- Carries a robot's wrist and its bend drive. Datum: wrist centre; x rearward, y toward the drive side, z up.
- Root: turning flange at x = 726, spigot 140, twelve M8 on 197, 8 mm pin at y = 85.
- Bend reducer: seat at y = 104, facing −y; body 130, flange 156, twelve M6 on 143.
- Its motor (80 square, 160 long) lies along y at x = 200. It hangs from a sliding plate seated at y = 102, with four M6 at x = 168 and 210, z = ±51.
- A belt joins them at y = 139, under a cover seated at y = 129.
- Cable guide: two M5 at x = 139, y = 58, z = ±18. Four wrist leads arrive along the axis.
- Belt's tension block: two M5 at x = 136, y = 102, z = ±15. Lead clamp in the tube: two M5 from below at x = 340, y = ±16.
- Gauge pins, 5 mm, for the zero positions: along x through the root at y = 0, z = 119; along z from below the wrist at x = 0, y = 94.
- The wrist (16 kg) swings ±130 degrees on the −y side of the reducer.
- Load: 490 N, 0.37 m ahead of the wrist centre; 614 N m peak twist.
- Every kilogram burdens the shoulder drive.
- Coolant mist; 800 a year.

Weight far from the shoulder decides for aluminium, and the hollow tube and belt room for a cored sand casting in A356 with milled seats.

The tube is 150 mm across with a 13 mm wall. At x = 420 it carries about 470 N m from load and wrist on a section modulus of 177 cm³, under 3 MPa. It widens toward the root, where twelve M8 screws pass a 21 mm flange from the wrist's side.

At the front only one cheek remains. A slanted cut opens the other side, so the wrist can swing and the crosswise motor stays in the open. That cut leaves least metal just behind the reducer, so I keep the cheek solid there and start the belt room only behind it, from x = 108. This is the place to watch in a load test.

The motor passes a 92 by 83 mm well. Its plate slides on a milled seat round the well, which also gives an O-ring a face to seal on. An 11 mm rim round the belt room takes the cover's ten M4 screws.

The part in build123d (millimetres):

```python
"""Forearm. Axis J4 turns it about x at its root; axis J5 bends the wrist about y."""

import functools
import math
from collections import namedtuple
from build123d import *

X, Y, Z = Vector(1, 0, 0), Vector(0, 1, 0), Vector(0, 0, 1)
STOCK, DRAFT, LEAD_IN = 3, 1.5, 0.8  # machining stock, draft in degrees, chamfer at a bore's mouth
ZERO_PIN = 5  # at an axis's zero, a gauge pin of this size passes through a reamed seat in one link into a seat in the other
PILOT_DEPTH = 6  # of the seat for the root's spigot
PITCH = {3: 0.5, 4: 0.7, 5: 0.8, 6: 1, 8: 1.25, 10: 1.5, 12: 1.75, 16: 2}
CLEAR = {3: 3.4, 4: 4.5, 5: 5.5, 6: 6.6, 8: 9, 10: 11, 12: 13.5, 16: 17.5}
Holes = namedtuple("Holes", "plane spots d depth kind head pitch below sink", defaults=("drill", None, None, 0, 0))
Seat = namedtuple("Seat", "plane face steps", defaults=((),))  # faced over a diameter, then bored in steps (d, depth)
Flat = namedtuple("Flat", "plane length width corner")  # a milled rectangle
Clamp = namedtuple("Clamp", "bore wide screw pitch foot tapped", defaults=(3, False))
WRIST_CLAMP = Clamp(17, 14, 5, 32, 6, True)


def plane(origin, normal, x_dir):
    return Plane(origin=origin, x_dir=x_dir, z_dir=normal)


def flipped(p):
    return plane(p.origin, -p.z_dir, p.x_dir)


def side(y):
    """An upright plane at y, with x and z as its axes."""
    return Plane.XZ.offset(-y)


def polar(radius, degrees):
    return radius * math.cos(math.radians(degrees)), radius * math.sin(math.radians(degrees))


def bolt_circle(d, count, first=None):
    return [polar(d / 2, (180 / count if first is None else first) + 360 * k / count) for k in range(count)]


def both_sides(half):
    """An outline from its half at positive second coordinates."""
    return [*half, *[(p[0], -p[1], *p[2:]) for p in half[::-1] if p[1]]]


def tap_drill(h):
    return round(h.d - (h.pitch or PITCH[h.d]) + 0.01, 1)


def drilled_depth(h):
    return h.depth + (h.below or 3 * (h.pitch or PITCH[h.d])) if h.kind == "tap" else h.depth


def outline(points, on=Plane.XY):
    """A sketch through corners (u, v) or (u, v, radius)."""
    turning = sum(a[0] * b[1] - b[0] * a[1] for a, b in zip(points, [*points[1:], points[0]]))
    with BuildSketch(on) as sketch:
        Polygon(*[p[:2] for p in points[:: 1 if turning > 0 else -1]], align=None)
        for u, v, *radius in points:
            if radius and radius[0]:
                fillet(sketch.vertices().sort_by_distance((u, v, 0))[0], radius[0])
    return sketch.sketch


def rounded_box(length, width, corner, on=Plane.XY, at=(0, 0)):
    with BuildSketch(on) as sketch:
        with Locations(at):
            RectangleRounded(length, width, corner)
    return sketch.sketch


def two_rounds(r1, r2, apart, on=Plane.XY):
    """Two circles on the sketch's x axis, and their common tangents."""
    lean = math.degrees(math.acos((r1 - r2) / apart))
    (u1, v1), (u2, v2) = polar(r1, lean), polar(r2, lean)
    with BuildSketch(on) as sketch:
        with BuildLine():
            ThreePointArc((u1, v1), (-r1, 0), (u1, -v1))
            Line((u1, -v1), (apart + u2, -v2))
            ThreePointArc((apart + u2, -v2), (apart + r2, 0), (apart + u2, v2))
            Line((apart + u2, v2), (u1, v1))
        make_face()
    return sketch.sketch


def turned(points, on=Plane.XY, mode=Mode.ADD):
    """Revolves a half section (radius, height) about the plane's normal."""
    revolve(outline(points, plane(on.origin, -on.y_dir, on.x_dir)), Axis(on.origin, on.z_dir), mode=mode)


def across(points, y0, y1, mode=Mode.ADD):
    """Extrudes an outline (x, z) from y0 to y1."""
    extrude(outline(points, side(y0)), y1 - y0, dir=Y, mode=mode)


def point_height(d):
    return d / 2 / math.tan(math.radians(59))


def drill(*groups):
    for h in groups:
        bore, deep = (tap_drill(h) if h.kind == "tap" else h.d), drilled_depth(h)
        mouth = [(h.head[0] / 2, 0), (h.head[0] / 2, -h.head[1]), (h.d / 2, -h.head[1])] if h.head else [(h.d / 2, 0)]
        if h.sink:
            mouth = [(h.sink / 2 + 1, 0), (h.d / 2, (h.d - h.sink) / 2)]
        thread = [(h.d / 2, -h.depth), (bore / 2, -h.depth)] if h.kind == "tap" else []
        with BuildPart(mode=Mode.PRIVATE) as tool:
            turned([(0, 1), (mouth[0][0], 1), *mouth[1:], *thread, (bore / 2, -deep), (0, -deep - point_height(bore))])
        add([tool.part.moved(h.plane.location * Pos(*spot)) for spot in h.spots], mode=Mode.SUBTRACT)


def machine(*cuts):
    for cut in cuts:
        if isinstance(cut, Flat):
            extrude(rounded_box(cut.length, cut.width, cut.corner, cut.plane), STOCK + 1, mode=Mode.SUBTRACT)
            continue
        top = STOCK + 1
        points, level = [(0, top), (cut.face / 2, top), (cut.face / 2, 0)], 0
        for d, depth in cut.steps:
            points += [(d / 2 + LEAD_IN, -level), (d / 2, -level - LEAD_IN), (d / 2, -depth)]
            level = depth
        turned([*points, (0, -level)], cut.plane, Mode.SUBTRACT)


def zero_seat(on, depth):
    return Holes(on, [(0, 0)], ZERO_PIN, depth, "ream")


def clamp_spots(c):
    return [(-c.pitch / 2, 0), (c.pitch / 2, 0)]


def clamp_pad(on, c, depth, taper=-2 * DRAFT):
    extrude(rounded_box(c.pitch + 22, c.wide + 6, 6, on), -depth, taper=taper)


Key = namedtuple("Key", "width height length in_shaft in_hub chamfer")  # DIN 6885 A
Motor = namedtuple("Motor", "frame flange length cap cap_length corner spigot pcd screw shaft shaft_length collar key end_screw sockets torque grams")
Plug = namedtuple("Plug", "d thread height reach")
SMALL_POWER_PLUG, SMALL_PLUG = Plug(16, 12, 22, 14), Plug(11, 8, 13, 13)  # M12 for power and brake, M8 for the encoder: neither fits the other's socket
SMALL = Motor(80, 8, 160, 0, 0, 11, 70, 90, 6, 19, 37, 7, Key(6, 6, 20, 3.5, 2.8, 0.3), 6, ((SMALL_POWER_PLUG, 40, 68), (SMALL_PLUG, 40, 88)), 3.18, 3900)
Reducer = namedtuple("Reducer", "od flange body back front carrier out pcd count screw out_pcd out_count out_screw web dowel hole ratio grams")
RV5 = Reducer(156, 12, 130, 16, 32, 100, 42, 143, 12, 6, 76, 8, 8, 14, 6, 32, 100, 5200)
BELT_CENTRES = 200
R5 = plane(Y * 104, -Y, X)
M5 = plane((BELT_CENTRES, 102, 0), -Y, X)


def case_spots(rv):
    return bolt_circle(rv.pcd, rv.count)


BRACKET_SPOTS = [(-18, 0), (18, 0)]
ZERO4_R = 119
ROOT_X, ROOT_R, ROOT_THICK, ROOT_SEAT, ROOT_PCD = 726, 108, 28, 21, 197
ROOT_GROOVE, ROOT_WASHER = (89.5, 4), (8.4, 16, 1.6)  # the groove that faces the screws' seats: radius, width; their hardened washers
ROOT_DOWEL, ROOT_DOWEL_R = 8, 85
ROOT_PILOT = 140
TUBE = [(89, 678, 10), (85.5, 605, 300), (75, 420, 600)]  # radius, x, blend
TUBE_R, TUBE_WALL = 75, 13
MOUTH = [(106, 89), (200, 32), (309, -75)]  # x, y of the slanted cut
CHEEK_R, CHEEK_TAIL_R, CHEEK_LONG, CHEEK_Y, CHEEK_RIM = 91, 70, 212, 129, 11
ROOT_FACE = plane(X * ROOT_X, X, Y)
CHEEK_FACE = plane(Y * CHEEK_Y, Y, X)
PLATE_FACE = flipped(M5)
GUIDE_FACE = plane((139, 58, 0), -Y, Z)
PLATE_SPOTS = [(u, v) for u in (-32, 10) for v in (-51, 51)]
WELL = (SMALL.frame + 12, SMALL.frame + 3, 10)  # length, width, corner: the J5 motor and its sockets pass through, and the motor plate's O-ring lies round it
BLOCK_X, BLOCK_SPOTS = -64, [(0, -15), (0, 15)]
BELT_ROOM = [(108, 31, 12), (131, 31, 4), (138, 62, 6), (138, 100)]  # x, z of its front wall: the cheek is solid ahead of it, where the mouth leaves least
MARK5_WAY = Vector(-polar(1, 40)[0], 0, polar(1, 40)[1])  # toward the two plates that show J5's zero
CHEEK_MARK = plane(MARK5_WAY * (CHEEK_R - 0.5) + Y * 112, MARK5_WAY, -Y)
FOREARM_CLAMP, CLAMP_SCREWS_Z = plane((340, 0, -55), Z, Y), -TUBE_R - 3  # holds the wrist's leads where J4's twist ends; screwed from below
ZERO5 = plane((0, 94, -CHEEK_R - 14), -Z, X)
COVER_SPOTS = both_sides([*[polar(CHEEK_R - CHEEK_RIM / 2, a) for a in (150, 90)], (CHEEK_LONG / 2, (CHEEK_R + CHEEK_TAIL_R - CHEEK_RIM) / 2 + 0.4),
                          *[(CHEEK_LONG + polar(CHEEK_TAIL_R - CHEEK_RIM / 2, a)[0], polar(CHEEK_TAIL_R - CHEEK_RIM / 2, a)[1]) for a in (90, 35)]])
FOREARM_CUTS = dict(
    root=Seat(ROOT_FACE, 2 * ZERO4_R + 18, [(ROOT_PILOT, PILOT_DEPTH)]),
    j5=Seat(R5, 2 * CHEEK_R + 1, [(RV5.body, CHEEK_Y - R5.origin.Y + 1)]),
    guide=Flat(GUIDE_FACE, 72, 36, 9.5),
    rim=Flat(plane((118, CHEEK_Y, 0), Y, X), 432, 200, 5),
    block=Flat(plane(PLATE_FACE.origin - X * 66, Y, X), 36, 54, 9.5),
    plate=Flat(plane(PLATE_FACE.origin - X * 18, Y, X), 84, 116, 9.5), plate_end=Seat(plane((CHEEK_LONG, PLATE_FACE.origin.Y, 0), Y, X), 116))
FOREARM_HOLES = dict(
    root=Holes(ROOT_FACE, bolt_circle(ROOT_PCD, 12), CLEAR[8], ROOT_SEAT + 1), dowel=Holes(ROOT_FACE, [(ROOT_DOWEL_R, 0)], ROOT_DOWEL, ROOT_DOWEL + 2, "ream"),
    zero4=zero_seat(ROOT_FACE.shift_origin((ROOT_X, 0, ZERO4_R)), 20), zero5=zero_seat(ZERO5, 14),
    clamp=Holes(plane((FOREARM_CLAMP.origin.X, 0, CLAMP_SCREWS_Z), -Z, Y), clamp_spots(WRIST_CLAMP), CLEAR[WRIST_CLAMP.screw], 25, head=(11, 1.5)),  # spot-faced
    j5=Holes(R5, case_spots(RV5), RV5.screw, 15, "tap", below=5),
    guide=Holes(GUIDE_FACE, BRACKET_SPOTS, 5, 14, "tap"),
    cover=Holes(CHEEK_FACE, COVER_SPOTS, 4, 11, "tap"),
    plate=Holes(PLATE_FACE, PLATE_SPOTS, 6, 14, "tap"),
    block=Holes(PLATE_FACE, [(BLOCK_X + u, v) for u, v in BLOCK_SPOTS], 5, 12, "tap"),
    pad=Holes(plane((335, -TUBE_R - 3, 0), -Y, X), [(0, -16), (0, 16)], 6, 8, "tap"),
    top=Holes(plane((310, 0, TUBE_R + 3), Z, X), [(0, -12), (0, 12)], 6, 8, "tap"))


@functools.cache
def forearm_casting():
    axis, end = plane((0, 0, 0), X, -Y), ROOT_X + STOCK
    with BuildPart() as forearm:
        turned([(0, 150), (TUBE_R, 150), *TUBE[::-1], (ROOT_R, ROOT_X - ROOT_THICK, 3), (ROOT_R, end), (0, end)], axis)
        with BuildPart():  # cheek
            extrude(two_rounds(CHEEK_R, CHEEK_TAIL_R, CHEEK_LONG, side(0)), 140, dir=Y)
            across([(CHEEK_LONG, -CHEEK_TAIL_R + 0.5), (440, -CHEEK_TAIL_R + 2), (440, CHEEK_TAIL_R - 2), (CHEEK_LONG, CHEEK_TAIL_R - 0.5)], 0, 140)
            extrude(outline([(-110, 0), (436, 0), (436, 40), (310, CHEEK_Y - 5, 40), (284, CHEEK_Y + STOCK + 0.8), (-110, CHEEK_Y + STOCK + 0.8)]), 100, both=True, taper=1.1, mode=Mode.INTERSECT)
        extrude(outline([(-120, R5.origin.Y - STOCK), (CHEEK_R + 3, R5.origin.Y - STOCK), *MOUTH, (MOUTH[-1][0] + 10, -TUBE_R - 10), (-120, -TUBE_R - 10)]), 110, both=True, mode=Mode.SUBTRACT)
        extrude(rounded_box(64, 28, 6, GUIDE_FACE.offset(STOCK)), -32)
        for pad in (FOREARM_HOLES["pad"], FOREARM_HOLES["top"]):  # pads for the customer's hoses
            extrude(rounded_box(20, 2 * pad.spots[1][1] + 20, 9, pad.plane), -12, taper=-DRAFT)
        extrude(rounded_box(20, 24, 4, Plane.XY.offset(ROOT_R - 10), (end - 10, 0)), ZERO4_R + 16 - ROOT_R, taper=2)  # lug of J4's pin seat
        extrude(rounded_box(22, 20, 4, side(R5.origin.Y), (92, 62)), 14)  # lug beside the wrist
        extrude(outline([(88, ZERO5.origin.Z), (120, ZERO5.origin.Z), (120, 6 - CHEEK_R), (106, 6 - CHEEK_R), (106, -CHEEK_R - 2), (88, -CHEEK_R - 2)], Plane.YZ), 9, both=True)  # lug of J5's pin seat
        extrude(rounded_box(WRIST_CLAMP.pitch + 18, 20, 9, FOREARM_HOLES["clamp"].plane), -12, taper=-DRAFT)
        with BuildSketch(ROOT_FACE.offset(-ROOT_SEAT - STOCK)):  # pockets of the screws' heads
            with PolarLocations(ROOT_PCD / 2 + 8, 12, 15):
                SlotCenterToCenter(16, ROOT_WASHER[1] + 1)
        extrude(amount=-40, mode=Mode.SUBTRACT)
        # bore, motor well and belt room
        turned([(0, 165), (TUBE_R - TUBE_WALL, 165), *[(r - TUBE_WALL, x, blend) for r, x, blend in TUBE[:0:-1]], (ROOT_PILOT / 2 - STOCK, 690), (ROOT_PILOT / 2 - STOCK, end), (0, end)], axis, Mode.SUBTRACT)
        extrude(outline([(284, 20), (284, CHEEK_Y - 13, 6), (304, CHEEK_Y - 16, 20), (400, 48, 10), (400, 20)]), 52, both=True, mode=Mode.SUBTRACT)
        extrude(rounded_box(*WELL, side(0), (BELT_CENTRES, 0)), 140, dir=Y, mode=Mode.SUBTRACT)
        with BuildPart(mode=Mode.SUBTRACT):
            extrude(two_rounds(CHEEK_R - CHEEK_RIM, CHEEK_TAIL_R - CHEEK_RIM, CHEEK_LONG, side(PLATE_FACE.origin.Y + STOCK)), 40, dir=Y)
            across(both_sides([*BELT_ROOM, (-100, 100)]), 90, CHEEK_Y - 2, Mode.SUBTRACT)
        clamp_pad(FOREARM_CLAMP, WRIST_CLAMP, 10)
        extrude(rounded_box(16, 30, 1, CHEEK_MARK), 2, mode=Mode.SUBTRACT)
    return forearm.part


with BuildPart() as forearm:
    add(forearm_casting())
    machine(*FOREARM_CUTS.values())
    turned([(r, -ROOT_SEAT - z) for r, z in ((ROOT_GROOVE[0], 0), (ROOT_R + 1, 0), (ROOT_R + 1, ROOT_GROOVE[1]), ROOT_GROOVE)], ROOT_FACE, Mode.SUBTRACT)
    drill(*FOREARM_HOLES.values())

result = forearm.part
```
